When its latch lets go, the handle of a drive tray must swing open through 70° and stay there in any position; its weight asks for about 3 N mm. Measured from the axis of the 2.8 mm pivot pin, with x to the right and y to the back, the spring sits in a fork 4.2 high and 7.5 wide. It can bear on the frame in a hole whose right side is at x 2.5, from y 14.8 to 16.6, and on a bar of the handle at x -14.7 to -13.5, whose back face is at y -2.5. It works in indoor air. The shop needs 200,000 a year.

A torsion spring round the pin fits the fork and acts directly on the pivot. It is stainless 301 wire, 0.6 mm thick, with 5.25 turns at 4.4 mean diameter. The coil is 5.0 across outside, 3.8 inside and about 4.0 high, so it clears both the pin and the fork.

Two straight legs, 16 long and at right angles when the handle is shut, reach the frame's hole and the handle's bar. Straight legs suit the wire former and need no hooks.

These sizes and the model show the spring with the handle shut, wound by 70° of swing and 30° of preload. The shop must make it 100° slacker: free, it has 4.97 turns at about 4.6 mean diameter, and its legs stand 190° apart, 10° past a straight line.

The rate is about 95 N mm a turn. With 30° of preload it gives about 8 N mm at the open stop, over twice what the weight asks, and about 26 N mm when shut. Shutting winds the coil tighter, but its bore of 3.8 is then still 1.0 wider than the pin.

The model, in FreeCAD:

```python
"""Handle spring, wound as it sits with the handle shut; this is not its free shape.

The origin is on the pin's axis, at the middle of the coil's height.
x points to the front and y to the right.
"""

import FreeCAD as App
import Part
from FreeCAD import Vector

COIL_WIRE = 0.6
COIL_R = 2.2
COIL_PITCH = 0.65
COIL_TURNS = 5.25
COIL_LEG = 16
COIL_H = COIL_TURNS * COIL_PITCH

helix = Part.makeHelix(COIL_PITCH, COIL_H, COIL_R)
helix.translate(Vector(0, 0, -COIL_H / 2))
coil = helix.Edges[0]
start = coil.valueAt(coil.FirstParameter)
end = coil.valueAt(coil.LastParameter)
leg_end = start - Vector(0, COIL_LEG, 0)
leg = Part.makeLine(leg_end, start)
tail = Part.makeLine(end, end - Vector(COIL_LEG, 0, 0))
path = Part.Wire([leg, coil, tail])

profile = Part.Wire([Part.makeCircle(COIL_WIRE / 2, leg_end, Vector(0, 1, 0))])
spring = path.makePipeShell([profile], True, False, 0)

result = spring
Part.show(result)
```
